Front half of a small gear case. Datum: output axis (0, 0) and joint face; y up, depth forward. Sizes in mm.

- Rear half: 32.6 wide, y −10.9 to 9; screws 1.7 at (−7, 7.2), (8.3, 7.2); locating holes 1.2 at (5.3, 7.6), (0, −9.4).
- Output bush: 10 outside, flange 11 x 0.35, depth 2.7 to 4.8.
- Output sector: 120°, tip radius 7.8, root 7.1, back radius 5.3, depth 0.1 to 2.6, centred at −20°. Stop it at ±50° against 0.21 N m.
- Pinion shaft at (8.43, −3.07): teeth 3.5 across to depth 2.95, then a 1.9 journal to 4.5 with a 0.2 end chamfer; 25 N.
- Gear pin, 1.0, at (−8.36, −3.38): from depth 0.4 rearward; its gear starts 2.3 behind the joint.
- Body's screw bosses: tops at (±13.4, −3.1), depth 2.9; each screw holds 20 N.
- Body's ribs in front of the case's edges: from x ±15.3 outward, faces at depth 1.15. Body's front wall: depth 5.2 at the output axis.
- Greased, indoors; 60,000 a year.

One core should place every bearing, so I mould the cover in acetal with pocket, pegs and bores all on the core side. Acetal also lets the pinion's journal run directly in a 2.0 mm bore: 25 / (1.9 × 1.05) = 13 MPa between the chamfers, at low speed.

The pocket, 3.05 mm deep, doubles as the hard stop. It spans 220°, so the 120° sector meets its ends after 50° each way. At 0.21 N m the contact sees 31 N on 0.9 x 2.5 mm, about 14 MPa.

The bronze bush is pressed into a 9.91 mm bore, 0.09 mm tight, and its flange keeps it from leaving forward.

Two ears, 3.4 mm wide and 2 mm thick, rest on the body's bosses. With 20 N at 1.8 mm from the cover's face they bend at 16 MPa.

A 2.6 mm post steadies the gear pin close to its gear, and two pegs align the halves.

CAD program (CadQuery, mm):

```python
"""Gear cover. Its origin is on the output axis in the joint face, y up; z points rearward, so the brief's depths are -z.

AXIS_Z, BOSS_X, BOSS_Y, BOSS_TOP and SPLIT_X are places in the whole product, whose x, y and z are the cover's z, x and y.
"""

import math
import cadquery as cq

DRAFT = 0.6  # degrees, on ribs, bosses and small mouldings
SMALL_LEAD_IN = 0.2  # chamfers on bores, spigots and shaft ends
AXIS_Z = 13.6
BOSS_X = -14.4
BOSS_Y = 13.4
BOSS_TOP = 10.5
HARD_STOP = 50
STAGE_2 = (0.3, 10, 50, 0.35)
STAGE_4 = (0.3, 9, 51, 0.45)
PINION_ADDENDUM = 0.9
FAST_BIAS, SLOW_BIAS = 0.02, -0.03  # on the centres: the gear pin stands wide, so that no play closes its gear's mesh; load opens the sector's
SECTOR_TEETH, SECTOR_BACK_R = 17, 5.3
SECTOR_ROOT_R = 1  # where the fan meets its back
SECTOR_ANGLE = SECTOR_TEETH * 360 / STAGE_4[2]
THIRD_WAY = -20
FIRST_WAY = 202
SPLIT_X = -11.5
FIRST_AT = 2.3
END_FLOAT = 0.1  # each way
JOURNAL_D = 8
ARBOR_D = 2
ARBOR_FRONT = -4.5
PIN_D = 1
PIN_AT = -0.4
BUSH_FIT = 0.09  # in acetal; flanges and shoulders keep the bushes in as well
PEG_PLAY = 0.06
FRONT_BUSH = (JOURNAL_D, 10, 2.1, 11, 0.35)  # bore, outside, length, flange, flange's thickness
CASE_W, CASE_TOP, CASE_BOTTOM = 32.6, 9, -10.9
CASE_TOP_R, CASE_BOTTOM_R = 3.5, 7.8
CASE_WALL = 1
COVER_T = 1.1
POCKET_DEPTH, POCKET_WALL = 3.05, 0.9  # for the sector and its pinion
TIP_CLEARANCE = 0.25
CASE_SCREWS = [(-7, 7.2), (8.3, 7.2)]
PEGS = [(5.3, 7.6), (0, -9.4)]
PEG_D = 1.2
PEG_L = 1.4
EAR_W, EAR_T = 3.4, 2  # the cover's ears rest on the body's bosses
PIN_POST_D = 2.6
FRONT_BOSS_D = 12.4
CLEARANCE_D = 1.9


def polar(radius, degrees, centre=(0, 0)):
    return centre[0] + radius * math.cos(math.radians(degrees)), centre[1] + radius * math.sin(math.radians(degrees))


def bore(diameter, depth, lead_in, mouth):
    """A hole from its mouth toward -z, with a chamfer at the mouth."""
    r = diameter / 2
    return (
        cq.Workplane("XZ", origin=mouth)
        .polyline([(0, 0), (r + lead_in, 0), (r, -lead_in), (r, -depth), (0, -depth)])
        .close()
        .revolve(360, (0, 0, 0), (0, 1, 0))
    )


def centres(stage, bias):
    module, pinion, wheel, _ = stage
    return module * (pinion + wheel) / 2 + bias


def pinion_tip(stage):
    module, pinion, _, shift = stage
    return module * (pinion / 2 + PINION_ADDENDUM + shift)


def wheel_tip(stage):
    module, _, wheel, shift = stage
    return module * (wheel / 2 + 1 - shift)


MAIN_AXIS = (0, 0)
THIRD_AXIS = polar(centres(STAGE_4, SLOW_BIAS), THIRD_WAY)
FIRST_AXIS = polar(centres(STAGE_2, FAST_BIAS), FIRST_WAY)


def fan_outline(radius, angle, back_radius, root_radius):
    """A fan about +x on a round back, rounded where they meet."""
    end = angle / 2
    reach = back_radius + root_radius
    foot = math.sqrt(reach**2 - root_radius**2)
    turn = end + math.degrees(math.asin(root_radius / reach))
    return (
        cq.Workplane("XY")
        .moveTo(*polar(radius, -end))
        .threePointArc((radius, 0), polar(radius, end))
        .lineTo(*polar(foot, end))
        .tangentArcPoint(polar(back_radius, turn), relative=False)
        .threePointArc((-back_radius, 0), polar(back_radius, -turn))
        .tangentArcPoint(polar(foot, -end), relative=False)
        .close()
    )


def drafted_disc(radius, depth, x=0):
    return cq.Workplane("XY", origin=(x, 0, 0)).circle(radius).extrude(-depth, taper=DRAFT)


# Room for the sector and its pinion; the fan's two ends are the sector's hard stops.
fan_r = wheel_tip(STAGE_4) + TIP_CLEARANCE
fan_angle = SECTOR_ANGLE + 2 * HARD_STOP
back_r = SECTOR_BACK_R + TIP_CLEARANCE
pinion_r = pinion_tip(STAGE_4) + TIP_CLEARANCE
pinion_x = centres(STAGE_4, SLOW_BIAS)
front = POCKET_DEPTH + COVER_T
bush_end = POCKET_DEPTH + FRONT_BUSH[2] - FRONT_BUSH[4]

pocket = (
    fan_outline(fan_r, fan_angle, back_r, SECTOR_ROOT_R - TIP_CLEARANCE)
    .extrude(-POCKET_DEPTH, taper=DRAFT)
    .union(drafted_disc(pinion_r, POCKET_DEPTH, pinion_x))
    .rotate((0, 0, 0), (0, 0, 1), THIRD_WAY)
)

# the fan's own small back is buried in the round one
housing = (
    fan_outline(fan_r, fan_angle, 3, 2)
    .offset2D(POCKET_WALL)
    .extrude(-front, taper=DRAFT)
    .union(drafted_disc(back_r + POCKET_WALL, front))
    .union(drafted_disc(pinion_r + POCKET_WALL, front, pinion_x))
    .rotate((0, 0, 0), (0, 0, 1), THIRD_WAY)
)

cover = (
    cq.Workplane("XY", origin=(0, (CASE_TOP + CASE_BOTTOM) / 2, -COVER_T))
    .box(CASE_W, CASE_TOP - CASE_BOTTOM, COVER_T, centered=(True, True, False))
    .edges("|Z and <Y")
    .fillet(CASE_BOTTOM_R)
    .edges("|Z and >Y")
    .fillet(CASE_TOP_R)
    .union(housing)
    .union(cq.Workplane("XY").circle(FRONT_BOSS_D / 2).extrude(-bush_end))
    .union(cq.Workplane("XY").moveTo(*THIRD_AXIS).circle(ARBOR_D / 2 + CASE_WALL).extrude(ARBOR_FRONT - END_FLOAT))
)

# ears, each with its screw hole
ear_r = EAR_W / 2
ear_h = SPLIT_X - BOSS_X - COVER_T / 2
for side in (-1, 1):
    ear = (
        cq.Workplane("XZ", origin=(side * BOSS_Y, BOSS_TOP + EAR_T - AXIS_Z, BOSS_X - SPLIT_X))
        .moveTo(-ear_r, ear_h)
        .lineTo(-ear_r, 0)
        .threePointArc((0, -ear_r), (ear_r, 0))
        .lineTo(ear_r, ear_h)
        .close()
        .moveTo(0, 0)
        .circle(CLEARANCE_D / 2)
        .extrude(EAR_T)
    )
    cover = cover.union(ear)

cover = cover.cut(pocket)

# post that steadies the first gear's pin
post_top = FIRST_AT - END_FLOAT
cover = cover.union(cq.Workplane("XY").moveTo(*FIRST_AXIS).circle(PIN_POST_D / 2).extrude(post_top))
cover = cover.cut(bore(PIN_D + PEG_PLAY, post_top - PIN_AT, SMALL_LEAD_IN, (*FIRST_AXIS, post_top)))

cover = cover.union(cq.Workplane("XY").pushPoints(PEGS).circle((PEG_D - PEG_PLAY) / 2).extrude(PEG_L))

for place, diameter in [(MAIN_AXIS, FRONT_BUSH[1] - BUSH_FIT), (THIRD_AXIS, ARBOR_D)]:
    cover = cover.cut(bore(diameter, POCKET_DEPTH, SMALL_LEAD_IN, (*place, -POCKET_DEPTH)))

cover = cover.cut(cq.Workplane("XY").pushPoints(CASE_SCREWS).circle(CLEARANCE_D / 2).extrude(-2 * COVER_T))

result = cover
```
